A micro servo stands head down on a robot's swivel, and this part shields it from splashes and knocks while letting it be reached from above; 12 a year are needed. Measured from the output axis on the top of its base, which spans x ±13 and y -13.2 to 25.8, the servo is 12.2 mm wide, reaches from y -6.1 to 16.7 and 18.4 mm up, and has 2.5 mm ears from y -10.9 to 21.5 with screw heads up to 4.1 mm high. The base offers two pegs, 2.4 mm across and 2.5 mm high, at x ±8.9, y -9.5, and pilot holes for 2.2 mm screws at x ±9.2, y 22; a three-core lead leaves the servo's front and must come out at the foot near x 6.

The base's pegs and pilots suggest the fixing: the pegs locate the cover's front corners from inside, and two feet at the back take screws driven from above. The servo is bare after two screws.

The shell is 24 × 31.2 mm and 29.5 mm high, with 1.6 mm walls. It is shorter than the servo's ears, so a notch 5 mm high in the back lets the rear ear and its screw pass between the feet. That keeps the cover's body off the screws, which a driver can then reach. A second notch at the front, 5 mm wide and 8 mm high, lets out the lead.

Sintered PA12 needs no supports under the feet and is tough enough for knocks. The top edge is rounded by 2 mm, and a small upright rib stands on the front.

The part in build123d (millimetres):

```python
"""Head cover. Two pegs of the base locate its front corners, and two screws hold the feet at its back."""

from build123d import *

UP = Align.CENTER, Align.CENTER, Align.MIN
M2_CLEAR = 2.4
SERVO_W = 12.2
SERVO_PLAY = 0.6
BASE_D = 39
BASE_MID = 6.3
COVER_W, COVER_D, COVER_H, COVER_WALL, COVER_MID, HEAD_CORNER = 24, 31.2, 29.5, 1.6, 3, 3
COVER_BLEND, COVER_RIB_AT, COVER_RIB = 2, 7, (3, 0.6)
COVER_SCREWS, COVER_FOOT_T, COVER_NOTCH_H = ((-9.2, 22), (9.2, 22)), 3, 5  # driven from above
LEAD_NOTCH_AT, LEAD_NOTCH_W, LEAD_NOTCH_H = 6, 5, 8
EDGE = 0.5  # radius of the rib's corners

back = BASE_MID + BASE_D / 2
with BuildPart() as cover:
    with BuildSketch(), Locations((0, COVER_MID)):
        RectangleRounded(COVER_W, COVER_D, HEAD_CORNER)
    extrude(amount=COVER_H)
    fillet(cover.edges().group_by(Axis.Z)[-1], COVER_BLEND)
    with BuildSketch(), Locations((COVER_RIB_AT, COVER_MID - COVER_D / 2)):
        RectangleRounded(COVER_RIB[0], 2 * COVER_RIB[1], EDGE)
    extrude(amount=COVER_H - COVER_BLEND)
    with BuildSketch(), Locations((0, back)):
        RectangleRounded(COVER_W, back - COVER_MID, HEAD_CORNER, align=(Align.CENTER, Align.MAX))
    extrude(amount=COVER_FOOT_T)
    with BuildSketch(), Locations((0, COVER_MID)):
        RectangleRounded(COVER_W - 2 * COVER_WALL, COVER_D - 2 * COVER_WALL, HEAD_CORNER - COVER_WALL)
    extrude(amount=COVER_H - 2, mode=Mode.SUBTRACT)
    with Locations(*COVER_SCREWS):
        Hole(M2_CLEAR / 2)
    with Locations((0, back, 0)):
        Box(SERVO_W + SERVO_PLAY, BASE_D, COVER_NOTCH_H, align=UP, mode=Mode.SUBTRACT)  # clears the servo's rear ear
    with Locations((LEAD_NOTCH_AT, COVER_MID - COVER_D / 2, 0)):
        Box(LEAD_NOTCH_W, 4 * COVER_WALL, LEAD_NOTCH_H, align=UP, mode=Mode.SUBTRACT)

result = cover.part
```
